This cover encloses the lift above an X-ray detector and moves with it, close to patient and staff. Datum: x forward from the open back, y from the middle, z up from the underside of the lift's foot plate.

- A flat panel 280 wide closes the back. A separate floor closes the bottom at z = -30; it is glued to the cover's lower rim and comes off with it.
- The foot plate is 15 thick. It is 268 wide at the back and narrows to 184 at x = 329. Its front edge has M5 threads at y = -70 and 70, z = 7.5.
- On the foot plate a gear reaches x = 321 up to z = 30, and motors reach x = 174 up to z = 166. Above them, cables and clamps reach x = 125. From z = 200 down, some cables slant forward into the gear's hollow middle: they reach x = 150 at z = 166, and x = 256 at z = 98.
- A brake 56 across tops out at z = 609, centred at x = 32.
- A bracket below the top has M5 threads at x = 95, y = -14 and 14, where its upper face is at z = 610, and slopes 3° down to the front.

It gets knocks and daily wiping, and must resist flame. 150 a year.

The contents are deep at the foot and shallow above, so the front follows them: upright at the foot plate, then swept back to a slim neck. That keeps bulk away from the patient's head.

With its back open, the shell can leave a forming tool forward. It is vacuum-formed from flame-retardant ABS, which suits 150 a year. The shell has 0.57 m² of surface over an open back of 0.20 m², so the sheet thins to about 0.35 of its thickness: 3 mm sheet would leave only 1. Sheet 8 thick leaves 2.8 on average, close to the 3 drawn, and less at the foot's corners. It is blown into a bubble before the tool enters, to spread the stretch. The sides converge by 4° and the top falls by 3°, enough to release it. The bottom is formed too long and trimmed off at z = -30, where the floor closes it.

The cover is 332 deep, 288 wide at the back and 648 tall. Its top passes about 3 above the brake's front edge. At the foot its inner face meets the plate's front edge, so two screws there pull it against metal. Two more go down into the bracket. Side edges are rounded by 22. With four screws out, the cover comes off forward and uncovers the whole lift.

The model, in FreeCAD:

```python
"""Neck cover. The brief's datum lies at x = -250, z = 700 here."""

import math
import FreeCAD as App
import Part
from FreeCAD import Vector

SKIN, DRAFT, PAST = 3, 3, 8  # formed covers: wall, draft, and how far the tool runs past the rim
SEAM = 0.2
NECK_BACK, NECK_FRONT, NECK_HALF, NECK_BOTTOM, NECK_TOP = -250, 82, 144, 670, 1318
MAST_X = -194
LIFT_PLATE_T = 15
FOOT_Z = 700


def tan(angle):
    return math.tan(math.radians(angle))


def outline(*corners):
    """A polygon through (u, v) or (u, v, corner radius)."""
    bends = []  # where each corner starts, its middle and where it ends
    for a, b, c in zip([corners[-1], *corners], corners, [*corners[1:], corners[0]]):
        at = Vector(b[0], b[1], 0)
        if len(b) == 2:
            bends.append((at, at, at))
            continue
        u = (Vector(a[0], a[1], 0) - at).normalize()
        v = (Vector(c[0], c[1], 0) - at).normalize()
        half = u.getAngle(v) / 2
        start = at + u * (b[2] / math.tan(half))
        end = at + v * (b[2] / math.tan(half))
        middle = at + (u + v).normalize() * (b[2] / math.sin(half) - b[2])
        bends.append((start, middle, end))
    edges = []
    for corner, bend, following in zip(corners, bends, [*bends[1:], bends[0]]):
        if len(corner) > 2:
            edges.append(Part.Arc(*bend).toShape())
        edges.append(Part.LineSegment(bend[2], following[0]).toShape())
    return Part.Face(Part.Wire(edges))


def inset(corners, wall):
    """The corners of an anticlockwise outline, moved inward by a wall."""
    moved = []
    for a, b, c in zip([corners[-1], *corners], corners, [*corners[1:], corners[0]]):
        m, n = (Vector(p[1] - q[1], q[0] - p[0], 0).normalize() for p, q in ((a, b), (b, c)))
        at = Vector(b[0], b[1], 0) + (m + n) * (wall / (1 + m.dot(n)))
        moved.append((at.x, at.y, *(r - wall * math.copysign(1, m.cross(n).z) for r in b[2:])))
    return moved


CLEARANCE = {5: 5.5}  # ISO 273, medium


def drill(places, way, d, depth):
    """Through holes, against the way each place faces."""
    return [Part.makeCylinder(d / 2, depth + 3, place - way * (depth + 1), way) for place in places]


def neck_body(wall=0):
    """The neck's outer form, or its inside a wall further in, which runs past the rim."""
    rise = tan(DRAFT)
    side = outline(*inset([(NECK_BACK - 20, NECK_BOTTOM - 50), (NECK_FRONT, NECK_BOTTOM - 30), (NECK_FRONT, 740, 50), (-88, 890, 260), (-118, NECK_TOP - 132 * rise, 34), (NECK_BACK - 20, NECK_TOP + 20 * rise)], wall))
    side.rotate(Vector(0, 0, 0), Vector(1, 0, 0), 90)
    side.translate(Vector(0, -200, 0))
    body = side.extrude(Vector(0, 400, 0))

    # the plan narrows by 4 degrees a side towards the front
    past = PAST if wall else 0
    back, front = NECK_BACK - past, NECK_FRONT + 20
    bottom = NECK_BOTTOM + SEAM / 2 - past
    half = NECK_HALF - wall / math.cos(math.radians(4))
    back_half = half - (back - NECK_BACK) * tan(4)
    front_half = half - (front - NECK_BACK) * tan(4)
    plan = Part.Face(Part.makePolygon([
        Vector(back, -back_half, bottom),
        Vector(front, -front_half, bottom),
        Vector(front, front_half, bottom),
        Vector(back, back_half, bottom),
        Vector(back, -back_half, bottom),
    ]))
    body = body.common(plan.extrude(Vector(0, 0, 800))).Solids[0]

    # round both sides, but not along the open back and bottom
    rim = [e for e in body.Edges
           if abs(e.CenterOfMass.y) > 1 and e.CenterOfMass.x > back + 1 and e.CenterOfMass.z > bottom + 1]
    return body.makeFillet(22 - wall, rim)


RIGHT = Vector(1, 0, 0)
MAST_FRONT = MAST_X + LIFT_PLATE_T
NECK_SCREWS = [Vector(NECK_FRONT, y, FOOT_Z + LIFT_PLATE_T / 2) for y in (-70, 70)]

# the bracket's leg lies along the inside of the sloping top
NECK_BRACKET_LEG = 34
NECK_BRACKET_AT = Vector(MAST_FRONT, 0, NECK_TOP - (MAST_FRONT - NECK_BACK) * tan(DRAFT) - SKIN)
slope = math.radians(DRAFT)
along = Vector(math.cos(slope), 0, -math.sin(slope))
outward = Vector(math.sin(slope), 0, math.cos(slope))
bracket_screws = [NECK_BRACKET_AT + along * (NECK_BRACKET_LEG - 10) + outward * SKIN + Vector(0, y, 0) for y in (-14, 14)]

cover = neck_body().cut(neck_body(SKIN))
for hole in drill(NECK_SCREWS, RIGHT, CLEARANCE[5], SKIN) + drill(bracket_screws, outward, CLEARANCE[5], SKIN):
    cover = cover.cut(hole)

result = cover
Part.show(result)
```
